One shaft opens and closes all three poles of a vacuum breaker together. Positions count rearward from the front bearing's rear face.

- Bearings: two 6004 (20 x 42 x 12 mm). The front one locates the shaft endwise. The rear one begins at 427 mm, and the shaft must be free to slide 2 mm in it.
- Phase cranks at 90, 225 and 360 mm, each loaded with up to 1,500 N x 38/70 = 814 N across the shaft.
- Spring and buffer arms at 45 and 405 mm, set 120° from the phase cranks.
- All five have hexagonal bores, 22.15 mm across flats, and each is held endwise by an M6 set screw on one of the shaft's flats. The shaft is pushed through them from the front.
- Drive: a coupling with a slot 12.05 mm wide, square to the phase cranks, from 16.5 to 27.5 mm in front of the datum. It brings up to an estimated 75 N m.
- Swing 40°, 10,000 operations, in dry gas.
- 1,200 a year.

Five cranks must keep their angles under load, and 120° is a multiple of 60°. So the shaft is 22 mm hexagon bar, and its flats do the work of five keys. Only the ends are turned.

C45 is strong enough. Between the bearings' centres the middle crank sees 1,157 N x 231 mm - 814 N x 135 mm = 157 N m. On the hexagon's 1,109 mm³ that is 142 N/mm².

The front journal is 20.01 mm, for a press fit. The bearing sits between the hexagon's end and a ring in a 19 mm groove. Ahead of the groove the shaft is 19.9 mm, so the bearing slides on easily up to its seat. The rear journal is 19.98 mm and 14 mm long, which leaves the shaft its 2 mm to slide.

The front end is milled to a tang 12 mm thick and 11 mm long. Taken as a 16 x 12 mm rectangle, it carries 75,000 / (0.22 x 16 x 12²) = 148 N/mm² in shear.

CAD program (FreeCAD, mm):

```python
"""Main shaft, along z, which points to the front.

The brief's datum, the front bearing's rear face, lies at z = 225. The phase cranks point toward +x.
The constants that end in _Y count rearward from z = 0.
"""

import FreeCAD as App
import Part
from FreeCAD import Vector

HEX = 22
JOURNAL = 20
BEARING_W = 12
FRONT_BEARING_Y = -225
REAR_BEARING_Y = 202
REAR_FLOAT = 2
SHAFT_GROOVE = (19, 1.3)
COUPLING_Y = -255
COUPLING_LONG = 27
COUPLING_SLOT = 11
COUPLING_GAP = 0.5
TANG = 12
TANG_ROOT = COUPLING_LONG / 2 + COUPLING_GAP  # from the coupling's middle
TANG_TIP = TANG_ROOT - COUPLING_SLOT


def turn(*points):
    """Revolves (radius, z) points about z."""
    corners = [Vector(r, 0, z) for r, z in points]
    face = Part.Face(Part.makePolygon(corners + corners[:1]))
    return face.revolve(Vector(0, 0, 0), Vector(0, 0, 1), 360)


def shaft(start, *steps, edge):
    """A stepped round from z = start; each step is (diameter, the z at which it ends)."""
    points, z = [], start
    for d, end in steps:
        points += [(d / 2, z), (d / 2, end)]
        z = end
    first, last = points[0][0], points[-1][0]
    points = [(first - edge, start), (first, start + edge), *points[1:-1], (last, z - edge), (last - edge, z)]
    return turn((0, start), *points, (0, z))


def flats(shape, across, zs, count):
    """Mills flats round z; the first looks toward +x."""
    cutter = Part.makeBox(20, 40, zs[1] - zs[0], Vector(across / 2, -20, zs[0]))
    for i in range(count):
        shape = shape.cut(cutter.rotated(Vector(0, 0, 0), Vector(0, 0, 1), i * 360 / count))
    return shape


end, shoulder, ring = -COUPLING_Y - TANG_TIP, REAR_FLOAT - REAR_BEARING_Y, BEARING_W - FRONT_BEARING_Y
part = shaft(
    -REAR_BEARING_Y - BEARING_W,
    (JOURNAL - 0.02, shoulder),
    (26, -FRONT_BEARING_Y),
    (JOURNAL + 0.01, ring),
    (SHAFT_GROOVE[0], ring + SHAFT_GROOVE[1]),
    (JOURNAL - 0.1, end),
    edge=1,
)
part = flats(part, HEX, (shoulder, -FRONT_BEARING_Y), 6)
part = flats(part, TANG, (-COUPLING_Y - TANG_ROOT, end), 2)

result = part.removeSplitter()
Part.show(result)
```
